In a walking toy's gearbox this piece carries the turning from a fast pinion to the slow output gear. It runs free on a fixed steel pin, 2 mm across, between two faces 6.85 mm apart. Measured from the first face, the driving pinion covers the first 3.05 mm; it has 10 teeth of module 0.5, shifted +0.3, and its axis is 8.17 mm away. The output gear covers 3.65 to 6.55 mm; it has 27 teeth, shifted −0.3, at 9.17 mm. Both mates are PA6. The piece must turn 2.3 times slower than the pinion and 2.7 times faster than the output gear. Beside the first gear plane, a spring 5.1 mm across surrounds the output axis. The output turns at 60 rpm and slips at 0.07 N·m at most. The gearbox is greased once for life; 100,000 are built a year.

The two ratios fix the teeth: 23 on the wheel and 10 on the pinion, in one moulding so that nothing can slip between them. Acetal runs well against PA6, better than either plastic on itself.

At the clutch's limit the pinion's teeth carry 70 / 6.75 = 10 N. The pinion is 4.15 mm long and covers the output gear's full width. The wheel is 2.4 mm wide and stays inside the driving pinion's face. Together they measure 6.55 mm, which leaves 0.3 mm of end float.

Ten teeth would be badly undercut, so the pinion is shifted by +0.3. The wheel takes −0.3 to suit its driver. This also keeps its tip at 6.1 mm radius, about 0.5 mm clear of the spring.

The bore is 2.12 mm, a running fit with room for grease. The gate sits in a pocket 0.5 mm deep in the wheel's face, so its scar doesn't stand proud of that face.

The part in FreeCAD (millimetres):

```python
"""Middle gear. Z = 0 is the wheel's outer face, which lies next to the gearbox's first face; the brief's distances from that face run toward -Z."""

import math
import FreeCAD as App
import Part
from FreeCAD import Vector

GATE_SINK, GATE_POCKET = 0.5, 1.7  # keeps a gate's scar off the next piece
MODULE, SHIFT, THINNING = 0.5, 0.3, 0.06
GEAR_PLAY = 0.12
PINION_TEETH = 10
MIDDLE_TEETH = 23
MIDDLE_WIDTH = 2.4
MIDDLE_PINION = 4.15
GEAR_PIN = 2
GEAR_GATE = (3.9, 0)


def posts(spot, d, start, end, draft):
    """A round boss or hole along Z, d across at start and wider toward end."""
    height = abs(end - start)
    base = Vector(spot[0], spot[1], min(start, end))
    if not draft:
        return Part.makeCylinder(d / 2, height, base)
    radii = d / 2, d / 2 + height * math.tan(math.radians(draft))
    return Part.makeCone(*radii[:: 1 if end > start else -1], height, base)


def lead_in(spot, d, at, way, size=0.3):
    """Chamfers the mouth of a hole that runs from Z = at in this way."""
    return posts(spot, d, at + way * size, at, 45)


def polar(radius, angle):
    return Vector(radius * math.cos(math.radians(angle)), radius * math.sin(math.radians(angle)), 0)


ORIGIN = (0, 0)


def teeth(count, shift=0, addendum=1):
    """A 20 degree involute gear with a tooth on +X."""
    pressure, pitch = math.radians(20), MODULE * count / 2
    base, root, tip = pitch * math.cos(pressure), pitch - MODULE * (1.25 - shift), pitch + MODULE * (addendum + shift)

    def half(r):
        roll = math.acos(min(base / r, 1))
        return math.degrees((math.pi / 2 + 2 * shift * math.tan(pressure) - THINNING / MODULE) / count + math.tan(pressure) - pressure - math.tan(roll) + roll)

    radii = max(base, root), (max(base, root) + tip) / 2, tip
    edges = []
    for k in range(count):
        angle = 360 * k / count
        rising = [polar(r, angle - half(r)) for r in radii]
        falling = [polar(r, angle + half(r)) for r in reversed(radii)]
        foot = polar(root, angle + half(root))
        if base > root:
            edges.append(Part.makeLine(polar(root, angle - half(root)), rising[0]))
        edges.append(Part.Arc(*rising).toShape())
        edges.append(Part.makeLine(rising[-1], falling[0]))
        edges.append(Part.Arc(*falling).toShape())
        if base > root:
            edges.append(Part.makeLine(falling[-1], foot))
        edges.append(Part.makeLine(foot, polar(root, angle + 360 / count - half(root))))
    return Part.Face(Part.Wire(edges))


count = MIDDLE_TEETH
shift = -SHIFT
width = MIDDLE_WIDTH
pinion = MIDDLE_PINION

gear = teeth(count, shift).extrude(Vector(0, 0, -width))
small = teeth(PINION_TEETH, SHIFT, 0.95).translated(Vector(0, 0, -width))
gear = gear.fuse(small.extrude(Vector(0, 0, -pinion))).removeSplitter()
gear = gear.cut(posts(ORIGIN, GEAR_PIN + GEAR_PLAY, 0, -width - pinion, 0))
gear = gear.cut(lead_in(ORIGIN, GEAR_PIN + GEAR_PLAY, -width - pinion, 1, 0.2))
gear = gear.cut(posts(GEAR_GATE, GATE_POCKET, -GATE_SINK, 0, 5))

result = gear
Part.show(result)
```
